The neck of a robot's welding torch carries the current, the shielding gas and the wire's liner from the torch body to the gas diffuser.

- Start: sits 14 mm deep in a plug with a 13.1 mm bore; the plug's own way is 9 mm wide.
- The first 63 mm lie on a straight axis, inside the torch body.
- End: 171 mm along that axis and 40 mm to one side, pointing 45° away from it. The diffuser screws in there with M10 × 1, 12 mm long.
- An insulating sleeve with a 13 mm bore slides over it from the end.
- Inside: a 4 mm liner, with gas round it. The wire must feed easily.
- 250 A without a break, 350 A half the time.
- 400 a year.

One copper tube can do all three jobs. Plug and sleeve set the outside at 13 mm. With a 2 mm wall the bore is 9 mm, which matches the plug's way and is also the tapping size for M10 × 1. The diffuser's thread is cut straight into the end, 14 mm deep, with no extra fitting.

The wall gives 69 mm² of copper, and 54 mm² at the thread, so 350 A makes 6.5 A/mm² at the worst place. Over its 185 mm the tube loses only about 6 W at that current. Round the liner, 51 mm² stay free for gas.

I bend it once, by 45° on a 70 mm radius, over five times the tube's diameter. That keeps the bore round and the wire's path gentle. A straight of 102 mm comes before the bend. The 28 mm after it keep the thread clear of the curve.

The model, in build123d:

```python
"""Torch neck. Heights count along the straight axis from the centre of the robot's wrist, so the tube starts at z = 266; it bends toward -y."""

from collections import namedtuple
from build123d import *

CUT = Mode.SUBTRACT


def rod(plane, d, low, high):
    return Solid.make_cylinder(d / 2, high - low, plane.offset(low))


NECK_BEND = 368
NECK_RADIUS = 70
NECK_ANGLE = 45
NECK_END = 28
Tube = namedtuple("Tube", "d wall start end")  # from a height, to a length beyond the bend
CONDUCTOR = Tube(13, 2, 266, NECK_END)
NECK_TIP = Pos(0, -NECK_RADIUS, NECK_BEND) * Rot(NECK_ANGLE, 0, 0) * Pos(0, NECK_RADIUS, NECK_END)
NECK_THREAD = (10, 1)
NECK_THREAD_DEPTH = 14


def bent_tube(t):
    with BuildPart() as tube:
        with BuildLine(Plane.YZ):
            straight = Line((0, t.start), (0, NECK_BEND))
            bend = JernArc(straight @ 1, straight % 1, NECK_RADIUS, NECK_ANGLE)
            Line(bend @ 1, bend @ 1 + (bend % 1) * t.end)
        with BuildSketch(Plane.XY.offset(t.start)):
            Circle(t.d / 2)
            Circle(t.d / 2 - t.wall, mode=CUT)
        sweep()
    return tube.part


with BuildPart() as neck:
    add(bent_tube(CONDUCTOR))
    add(rod(Plane(NECK_TIP), NECK_THREAD[0], -NECK_THREAD_DEPTH, 0), mode=CUT)

result = neck.part
```
